- One-way coupling in a toy's clockwork: it lets the key wind the spring, then makes the winding shaft drive the main wheel.
- Datum: the shaft's axis and the wheel's outer face.
- Shaft: a 3.3 square from the face to 1.0 above it.
- Wheel: eight holes, 3.3 across, at radius 6.3, 1 deep; it can drift 0.15 away.
- A collar 6 across sits on top and clamps the middle.
- Another gear passes 1.35 above the wheel's face, and a pinion turns outside radius 9.4.
- It must slip at every hole while winding, by hand, without tiring.
- Backward on the key: 340 N mm, to which the fully wound spring adds 52.
- 10,000 a year.

There is only 1.35 mm of height, so the click is a flat spring with no separate pawl. It is stamped from hardened 0.3 mm spring strip, with a 3.35 mm square hole for the shaft.

Two opposite arms share the load: (340 + 52)/(2 × 6.3) = 31 N each. A straight arm from the hub would be short and stiff, so each curves back round the hub through 65° to a spoke, 2.4 mm wide. I estimate about 690 MPa as a tip ramps out, to be confirmed by a winding test.

The tips are bent down 15° over 2.1 mm and drop 0.58 mm into the holes. With 0.15 mm of wheel drift, 0.43 mm still catches, and the tip's whole end still stands in the hole, where its two corners bear on the round wall. Winding the other way, the same slope lifts it out. Lifted, the arms reach 0.88 mm above the wheel and clear the gear.

CAD program (CadQuery, mm):

```python
"""Click. Two spring arms: their tips push the main wheel round, and ramp out of its holes while the key winds."""

from math import asin, atan2, cos, degrees, hypot, radians, sin, sqrt
import cadquery as cq

MAIN_HOLE_D = 3.3
MAIN_HOLE_R = 6.3
CLICK_SQUARE = 3.3
CLICK_T, CLICK_HUB_R, CLICK_ARM_W = 0.3, 3.2, 2.4
CLICK_STRAIGHT, CLICK_SWEEP, CLICK_FILLET = 1.4, 65, 1
CLICK_TIP, CLICK_ANGLE, CLICK_BEND_R = 2.1, 15, 1.2  # a tip's whole end stands in its hole, also with the wheel's end play taken up
SQUARE_PLAY = 0.05


def polar(r, angle, center=(0, 0)):
    return center[0] + r * cos(radians(angle)), center[1] + r * sin(radians(angle))


CLICK_REACH = sqrt((MAIN_HOLE_D / 2) ** 2 - (CLICK_ARM_W / 2) ** 2) - 0.02  # to the hole's edge, from its middle
CLICK_KNEE = CLICK_REACH - CLICK_TIP * cos(radians(CLICK_ANGLE)) - (CLICK_BEND_R + CLICK_T) * sin(radians(CLICK_ANGLE))


def click_flat(end):
    """The click's flat part, with its arms as far as y = end. Each curves back round the hub to a spoke."""
    half = CLICK_ARM_W / 2
    inner, outer = MAIN_HOLE_R - half, MAIN_HOLE_R + half
    center = (0, -CLICK_STRAIGHT)  # of the arm's curve
    heel = polar(MAIN_HOLE_R, -CLICK_SWEEP, center)
    spoke = degrees(atan2(heel[1], heel[0]))
    # where the spoke's side meets the inside of the curve, as an angle about the curve's center
    crook = spoke + degrees(asin((half + CLICK_STRAIGHT * cos(radians(spoke))) / inner))
    arm = (
        cq.Workplane("XY")
        .moveTo(inner, end)
        .lineTo(outer, end)
        .lineTo(outer, -CLICK_STRAIGHT)
        .threePointArc(polar(outer, -CLICK_SWEEP / 2, center), polar(outer, -CLICK_SWEEP, center))
        .threePointArc(polar(half, spoke - 45, heel), polar(half, spoke - 90, heel))
        .lineTo(*polar(half, spoke - 90))
        .lineTo(*polar(half, spoke + 90))
        .lineTo(*polar(inner, crook, center))
        .threePointArc(polar(inner, crook / 2, center), (inner, -CLICK_STRAIGHT))
        .close()
        .extrude(CLICK_T)
    )
    square = cq.Workplane("XY").rect(CLICK_SQUARE + SQUARE_PLAY, CLICK_SQUARE + SQUARE_PLAY).extrude(CLICK_T)
    return (
        cq.Workplane("XY")
        .circle(CLICK_HUB_R)
        .extrude(CLICK_T)
        .union(arm)
        .union(arm.rotate((0, 0, 0), (0, 0, 1), 180))
        .edges("|Z")
        .filter(lambda e: hypot(e.Center().x, e.Center().y) < MAIN_HOLE_R and abs(e.Center().y) > 1.2 * CLICK_STRAIGHT)
        .fillet(CLICK_FILLET)
        .cut(square)
    )


flat = click_flat(CLICK_KNEE)
bend = (CLICK_KNEE, -CLICK_BEND_R)
tip = (
    cq.Workplane("YZ", origin=(MAIN_HOLE_R, 0, 0))
    .moveTo(CLICK_KNEE, CLICK_T)
    .threePointArc(
        polar(CLICK_BEND_R + CLICK_T, 90 - CLICK_ANGLE / 2, bend),
        polar(CLICK_BEND_R + CLICK_T, 90 - CLICK_ANGLE, bend),
    )
    .line(*polar(CLICK_TIP, -CLICK_ANGLE))
    .line(*polar(CLICK_T, -90 - CLICK_ANGLE))
    .lineTo(*polar(CLICK_BEND_R, 90 - CLICK_ANGLE, bend))
    .threePointArc(polar(CLICK_BEND_R, 90 - CLICK_ANGLE / 2, bend), (CLICK_KNEE, 0))
    .close()
    .extrude(CLICK_ARM_W / 2, both=True)
)

result = flat.union(tip).union(tip.rotate((0, 0, 0), (0, 0, 1), 180))
```
